At 20 a year, we need something to hold a small forward-looking camera under the nose of a survey drone. The camera is 30 mm square and 29 g with its lens; it has four M3 threads in its back on a 22 mm square and a USB plug, 12 x 6 mm, in the middle of that back. Taking the plane of its back and the hub plate's underside as datums, the camera's centre is 38 mm below the plate, the plate has two M3 threads 14 mm behind the plane and 19 mm apart and ends 12 mm ahead of it, screws can only be driven from below, and the part sees sun, rotor vibration and 13 g at landing.

At 13 g the camera weighs under 4 N, so stiffness against vibration matters more than strength. An L-shaped print in ASA is enough, and it stands the sun.

The upright is 30 mm wide, 5 mm thick and 58 mm long, a little past the camera's lower edge. Four 3.4 mm holes take screws from behind, and a 16 mm hole lets the 12 x 6 mm plug through to the camera's back.

The foot is 34 x 30 x 5 mm. Both its screws stand behind the upright, where a driver comes straight up past the camera. The foot runs on 9 mm behind them, where it bears on the plate when a landing pulls the camera down. A 4.8 mm web on the middle line braces the corner on both sides and stops above the plug's hole.

The foot's screw holes are 4.5 mm, for metal sleeves that keep the screws tight when the plastic creeps. It prints standing on its foot.

The part in build123d (millimetres):

```python
"""Camera bracket. Hangs from z = 0; the camera's back lies on x = 0."""

from build123d import *

PRINTED_CLEAR = 3.4
LIMITER_D = 4.5
LIMITER_L = 5
WINDOW_R = 4
CAMERA_Z = -38
CAMERA_HOLES = 22
BRACKET_T = 5
BRACKET_W = 30
BRACKET_H = 58
BRACKET_FOOT = (-11, 23)
BRACKET_WEB, BRACKET_WAY_D = 2.4, 16
BRACKET_SCREWS = [(14, -9.5), (14, 9.5)]  # behind the camera, where a driver reaches them from below

front, back = BRACKET_FOOT
with BuildPart() as bracket:
    with BuildSketch():
        with Locations(((front + back) / 2, 0)):
            RectangleRounded(back - front, BRACKET_W, WINDOW_R)
    extrude(amount=-LIMITER_L)
    with BuildSketch(Plane.YZ) as upright:
        Rectangle(BRACKET_W, BRACKET_H, align=(Align.CENTER, Align.MAX))
        fillet(upright.vertices().group_by(Axis.Y)[0], WINDOW_R)
        with Locations((0, CAMERA_Z)):
            Circle(BRACKET_WAY_D / 2, mode=Mode.SUBTRACT)
            with GridLocations(CAMERA_HOLES, CAMERA_HOLES, 2, 2):
                Circle(PRINTED_CLEAR / 2, mode=Mode.SUBTRACT)
    extrude(amount=BRACKET_T)
    with BuildSketch(Plane.XZ):
        Polygon((front + 2, -LIMITER_L), (0, -20), (BRACKET_T, -22), (back - 6, -LIMITER_L), align=None)
    extrude(amount=BRACKET_WEB, both=True)
    with Locations(*BRACKET_SCREWS):
        Hole(LIMITER_D / 2)

result = bracket.part
```
